This part joins a walker's rear leg to its driven wheel and houses the motor; 4,000 are needed a year, and one design must serve left and right. From the point where the axle crosses the leg's middle, outward positive: a stator of 70 × 10 mm starts at −7 mm, a 67.4 mm ring gear with six pegs ends at 18.3 mm, two 28 × 8 mm bearings are centred at 30 and 40 mm, and a lid with a 90.9 mm spigot closes the inner side on three M4 screws at 50 mm radius. The leg, 40.8 × 18.8 mm inside, begins 58 mm up from the axle and has M5 cross bolts at 74 and 158 mm; a brake wire's 6 × 7 mm nipple is anchored 51.5 mm up and 17.5 mm out. The wheel's tyre begins at 24.5 mm and its web at 46 mm, with a hollow 120 mm across between them. The wheel brings 358 N at 42.5 mm, the user's foot pushes down behind the axle to tip the walker, a 5 mm cable leaves below the leg, and rain must stay out.

Barrel, leg spigot and foot wedge become one die casting, because separate pieces would need joints just where wheel and foot load them. The shape is symmetrical about the plane of leg and axle, so turning it over makes the other side. It therefore has two cable notches, one of which is plugged.

The barrel is 90 mm inside with walls of about 4 mm, milled down to 3 mm round the lid's spigot. All bearing, stator and gear seats step down from the lid's side, so one milling set-up cuts them true to each other. The casting carries stock there, and 1.8° of draft on most other walls.

The spigot is 40.4 × 18.4 mm and reaches 110 mm into the leg, with its bolts 84 mm apart. Four ribs run at full depth from root to end, and the cells between them keep the walls castable. The bearings sit in a nose that reaches 45.4 mm out, so the wheel's load falls just 2.5 mm beyond the outer bearing's middle. The ribbed wedge ends 79 mm from the axle, in line with the leg, and is hollowed from the wheel's side.

The model, in CadQuery:

```python
"""Drive housing. The same casting serves both sides. The foot presses on its ribbed wedge to lift the front wheels over a kerb. X runs up the leg, Z outward along the axle."""

import math
import cadquery as cq


def polar(r, angle, about=(0, 0)):
    return (about[0] + r * math.cos(math.radians(angle)), about[1] + r * math.sin(math.radians(angle)))


def turned(point, angle):
    return polar(math.hypot(*point), math.degrees(math.atan2(point[1], point[0])) + angle)


SIDES = (1, -1)
DIE_DRAFT = 1.8  # die castings
LEAD_IN = 0.5
TUBE = (44, 22, 8)  # depth, width, corner
LEG_END = 58
LEG_BOLTS = (74, 158)
BARREL, BARREL_SPAN, END_WALL = (45, 48.5), (-9, 26.5), 23
REGISTER = 91
REGISTER_END = -5.5
LID_ROOM = 99.2
EARS = [polar(50, angle) for angle in (60, -60, 180)]
RIBS = [sign * angle for angle in (72, 84, 96, 108, 120) for sign in SIDES]
SPIGOT, SPIGOT_END, SPIGOT_BOSS = (40.4, 18.4, 8.2), 168, 8.2
SPIGOT_CELLS = [(61, 83), (86, 114), (117, 146), (149, 175)]  # along the leg; cross webs lie between them
SPIGOT_CORES = [(-14.5, -8.2), (-3.8, 3.8), (8.2, 14.5)]  # four ribs run at full depth from the root to the end
SHOULDER, SHOULDER_TOP, LEG_FLANGE = [(22, 44), (44, 38), (LEG_END, 23)], 22, (55, 25, -13)  # half of its outline; the flange under the leg: from, half depth, inner edge
PORT_ANGLE, PORT_AT, PORT_D = 36, -5.4, 8  # notches under the lid, so that the cable goes in with its plug on
MOTOR_D = 70
STACK = (-7, 3)
GEAR_SPAN = (9.5, 17.5)
RING_D, RING_SEAT, RING_PEGS = 68, GEAR_SPAN[1] + 0.8, [polar(32, 30 + 60 * k) for k in range(6)]  # the seat lies clear of the planets
AXLE_BEARINGS, AXLE_SEAT, NOSE_END, CLIP_GROOVE = (26, 36), (27.98, 44), 45.4, (29.4, 1.3)
WEDGE_TIP, WEDGE_SPAN, WEDGE_WALL = -79, (-16.5, 22), 2.5
WIRE_OUT = 17.5
WIRE_END, WIRE_END_AT = (6, 7), 51.5  # a barrel nipple in the drive housing


def rounded(corners):
    """A polygon through (x, y) or (x, y, corner radius)."""
    ends = []
    for before, here, after in zip(corners[-1:] + corners[:-1], corners, corners[1:] + corners[:1]):
        point = cq.Vector(*here[:2])
        back, ahead = (cq.Vector(*before[:2]) - point).normalized(), (cq.Vector(*after[:2]) - point).normalized()
        half, radius = back.getAngle(ahead) / 2, here[2] if len(here) > 2 else 0
        middle = point + (back + ahead).normalized() * (radius / math.sin(half) - radius)
        ends.append((point + back * (radius / math.tan(half)), middle, point + ahead * (radius / math.tan(half))))
    return chained(ends)


def chained(arcs):
    edges = []
    for (start, middle, end), following in zip(arcs, arcs[1:] + arcs[:1]):
        if (start - end).Length > 1e-6:
            edges.append(cq.Edge.makeThreePointArc(start, middle, end))
        if (following[0] - end).Length > 1e-6:
            edges.append(cq.Edge.makeLine(end, following[0]))
    return cq.Sketch().face(cq.Wire.assembleEdges(edges))


def oblong(width, height, radius=0, at=(0, 0), angle=0):
    corners = [turned((x * width / 2, y * height / 2), angle) for x, y in ((1, 1), (-1, 1), (-1, -1), (1, -1))]
    return rounded([(at[0] + x, at[1] + y, radius) for x, y in corners])


def between(x, y, radius=0):
    return oblong(abs(x[1] - x[0]), abs(y[1] - y[0]), radius, (sum(x) / 2, sum(y) / 2))


def disc(diameter, *places):
    return cq.Sketch().push(places or [(0, 0)]).circle(diameter / 2)


def notch(diameter, depth):
    """A slot that is round about the origin and widens a little to its mouth on +X."""
    flare = depth * math.tan(math.radians(DIE_DRAFT))
    return chained([[cq.Vector(*polar(diameter / 2, angle)) for angle in (90, 180, 270)], *[[cq.Vector(depth, way * (diameter / 2 + flare))] * 3 for way in (-1, 1)]])


def slab(start, end, *sketches, draft=0, on="XY"):
    """Extrudes sketches from one height over their plane to another, narrowing by the draft."""
    return cq.Workplane(on).workplane(offset=start).placeSketch(*sketches).extrude(end - start, taper=draft)


def drilled(places, z, d, depth, tap=0, tap_depth=0):
    """Drilled holes with their points; a thread is plain, at its major diameter."""
    r = d / 2
    mouth = [(tap / 2, -2), (tap / 2, tap_depth), (r, tap_depth)] if tap else [(r, -2)]
    profile = [(0, -2), *mouth, (r, depth - 0.6 * r), (0, depth)]
    drill = cq.Workplane("XZ").polyline(profile).close().revolve(360, (0, 0, 0), (0, 1, 0)).val()
    return cq.Workplane("XY", origin=(0, 0, z)).pushPoints(places).eachpoint(lambda at: drill.moved(at), True)


STOCK = 0.5  # left on the casting for the mill
FACING = (43.3, 12)  # the cutter that faces the barrel: its circle and its diameter
EAR_ROOM = FACING[1] + 0.6
WEDGE = [(WEDGE_TIP, 8, 2), (WEDGE_TIP, -8, 2), (-30, -43, 1), (-30, 43, 1)]
WEDGE_FLANK = math.degrees(math.atan2(WEDGE[3][1] - WEDGE[0][1], WEDGE[3][0] - WEDGE[0][0]))


def wedge_room(top, floor, barrel, ear, corner):
    """A pocket in the kerb wedge from the wheel's side, which keeps off the barrel and the lid screw's boss."""
    inset = WEDGE_WALL - (WEDGE_SPAN[1] - top) * math.tan(math.radians(DIE_DRAFT))
    outline = rounded([(WEDGE_TIP + inset, 6.5, 2), (WEDGE_TIP + inset, -6.5, 2), (corner[0], -corner[1], 1.5), (-30, -20), (-30, 20), (*corner, 1.5)])
    return (
        slab(top, floor, outline, draft=DIE_DRAFT)
        .cut(slab(floor, top, disc(barrel), draft=DIE_DRAFT))
        .cut(slab(floor, top, disc(ear, EARS[2]), draft=DIE_DRAFT))
    )


def port_plane(angle):
    """On the barrel's inside, looking out through a cable port, with x toward the lid."""
    return cq.Plane((*polar(BARREL[0], angle), PORT_AT), (0, 0, -1), (*polar(1, angle), 0))


machined = True

low, high = BARREL_SPAN[0] - STOCK, BARREL_SPAN[1]

# the kerb wedge
housing = slab(0, WEDGE_SPAN[0], rounded(WEDGE), draft=DIE_DRAFT).union(slab(0, WEDGE_SPAN[1], rounded(WEDGE), draft=DIE_DRAFT))
teeth = []
for side in SIDES:
    for k in range(10):
        x, y = polar(5 + 5.4 * k, WEDGE_FLANK, WEDGE[0])
        teeth.append(oblong(3, 3, 1, (x, side * y), side * WEDGE_FLANK))
for end in WEDGE_SPAN:
    housing = housing.union(slab(0, end, *teeth, draft=DIE_DRAFT))
for room in ((WEDGE_SPAN[0] + WEDGE_WALL, LID_ROOM + 2 * WEDGE_WALL, EAR_ROOM + 2 * WEDGE_WALL, (-50, 25.4)), (low + WEDGE_WALL, 2 * BARREL[1] + 1.2, 9.6, (-42, 31.4))):
    housing = housing.cut(wedge_room(WEDGE_SPAN[1], *room))

# the shoulder
housing = housing.union(slab(0, SHOULDER_TOP, rounded([*[(u, -y) for u, y in SHOULDER], *SHOULDER[::-1]]), draft=DIE_DRAFT))
for side in SIDES:
    for floor, corners in ((TUBE[1] / 2, ((54.5, 20), (54.5, 6.5), (44, 6.5), (40, 20))), (3, ((35, 37.2), (42.3, 35.4), (53.8, 23), (38, 23), (32, 31)))):
        housing = housing.cut(slab(SHOULDER_TOP, floor, rounded([(u, side * y, 1) for u, y in corners]), draft=DIE_DRAFT))

# the barrel
ribs = [oblong(5, 5, 1, polar(BARREL[1], angle), angle) for angle in RIBS]
for end in (low, high):
    housing = (
        housing.union(slab(0, end, disc(2 * BARREL[1] + 0.6), draft=DIE_DRAFT))
        .union(slab(0, min(end, SHOULDER_TOP), disc(9, *EARS), draft=DIE_DRAFT))
        .union(slab(0, min(max(end, BARREL_SPAN[0]), SHOULDER_TOP), *ribs, draft=DIE_DRAFT))
    )

start, half, inner = LEG_FLANGE
flange_ribs = [between((42, start + 1), (y - 1.7, y + 1.7)) for y in (-19, -6.5, 6.5, 19)]  # ribs from the barrel to the flange
flange_cores = [between((49.5, start - 0.3), span, 1) for span in ((-17, -8.5), (-4.5, 4.5), (8.5, 17))]  # cored between the ribs
housing = (
    housing.union(slab(0, inner, between((start, LEG_END), (-half, half), 1), draft=DIE_DRAFT))
    .union(slab(0, inner + 1, *flange_ribs, draft=DIE_DRAFT))
    .cut(slab(0, 8, *flange_cores, draft=DIE_DRAFT))
)

# the spigot that goes into the leg
spigot = slab(LEG_END - 1, SPIGOT_END, oblong(*SPIGOT), on="YZ")
cells = [between(cell, core, 1) for cell in SPIGOT_CELLS for core in SPIGOT_CORES]
for way in SIDES:
    spigot = spigot.cut(slab(-25, 25, rounded([(SPIGOT_END, way), (SPIGOT_END, way * 12), (SPIGOT_END - 2, way * 12)]), on="XZ"))
    spigot = spigot.cut(slab(way * SPIGOT[1] / 2, way * 1.5, *cells, draft=2))
spigot = spigot.union(slab(SPIGOT_CORES[0][0], SPIGOT_CORES[-1][1], disc(SPIGOT_BOSS, *[(u, 0) for u in LEG_BOLTS]), on="XZ"))
housing = housing.union(spigot)

flare = 2 * (low - WEDGE_SPAN[0]) * math.tan(math.radians(DIE_DRAFT))
housing = (
    housing.cut(slab(SHOULDER_TOP, WIRE_OUT - WIRE_END[1] / 2, disc(WIRE_END[0] + 0.8, (WIRE_END_AT, 0)), draft=DIE_DRAFT))  # the brake wire's nipple lies here
    .cut(slab(SHOULDER_TOP, WIRE_OUT - 1, between((WIRE_END_AT, LEG_END + 1), (-1.1, 1.1)), draft=DIE_DRAFT))
    .cut(slab(WEDGE_SPAN[0], low, disc(LID_ROOM + flare), draft=DIE_DRAFT))
    .cut(slab(WEDGE_SPAN[0], low, disc(EAR_ROOM + flare, EARS[2]), draft=DIE_DRAFT))
    .cut(slab(low, END_WALL, disc(2 * BARREL[0]), draft=DIE_DRAFT))
)
for side in SIDES:
    housing = housing.cut(slab(-2, BARREL[1] - BARREL[0] + 2, notch(PORT_D, PORT_AT - low), on=port_plane(side * PORT_ANGLE)))

housing = (
    housing.union(slab(END_WALL, STACK[0], disc(MOTOR_D + 7), draft=DIE_DRAFT))  # tube for the stator and the ring gear
    .cut(slab(STACK[0], STACK[1] - STOCK, disc(MOTOR_D - STOCK), draft=DIE_DRAFT))
    .cut(slab(STACK[1] - STOCK, END_WALL, disc(RING_D - STOCK), draft=DIE_DRAFT))
    .union(slab(END_WALL, RING_SEAT - STOCK, disc(7, *RING_PEGS), draft=3))
    .union(slab(high, NOSE_END, disc(AXLE_SEAT[0] + 9), draft=DIE_DRAFT))
    .cut(slab(END_WALL, AXLE_SEAT[1] - STOCK, disc(AXLE_SEAT[0] - STOCK), draft=DIE_DRAFT))
    .cut(slab(END_WALL, NOSE_END, disc(24)))
)

if machined:
    housing = (
        housing.cut(slab(low - 1, BARREL_SPAN[0], disc(2 * FACING[0] + FACING[1])))
        .cut(slab(low - 1, BARREL_SPAN[0], disc(FACING[1], *EARS)))
        .cut(slab(low, REGISTER_END, disc(REGISTER)).cut(slab(low, REGISTER_END, disc(MOTOR_D + 8))))
        .cut(slab(*STACK, disc(MOTOR_D + 0.05)))
        .cut(slab(STACK[1], RING_SEAT, disc(RING_D)))
        .cut(slab(END_WALL, AXLE_SEAT[1], disc(AXLE_SEAT[0])))  # two 6001 bearings
    )
    for d, mouth in ((MOTOR_D + 0.05, STACK[0]), (AXLE_SEAT[0], END_WALL)):
        housing = housing.cut(slab(mouth, mouth + LEAD_IN, disc(d + 2 * LEAD_IN), draft=45))
    housing = (
        housing.cut(slab(AXLE_BEARINGS[0] - CLIP_GROOVE[1], AXLE_BEARINGS[0], disc(CLIP_GROOVE[0])))  # DIN 472 circlip 28
        .cut(drilled(RING_PEGS, RING_SEAT, 3, 5))
        .cut(drilled(EARS, BARREL_SPAN[0], 3.3, 16, 4, 12))
        .cut(slab(-25, 25, disc(5.3, *[(u, 0) for u in LEG_BOLTS]), on="XZ"))
    )

result = housing
```
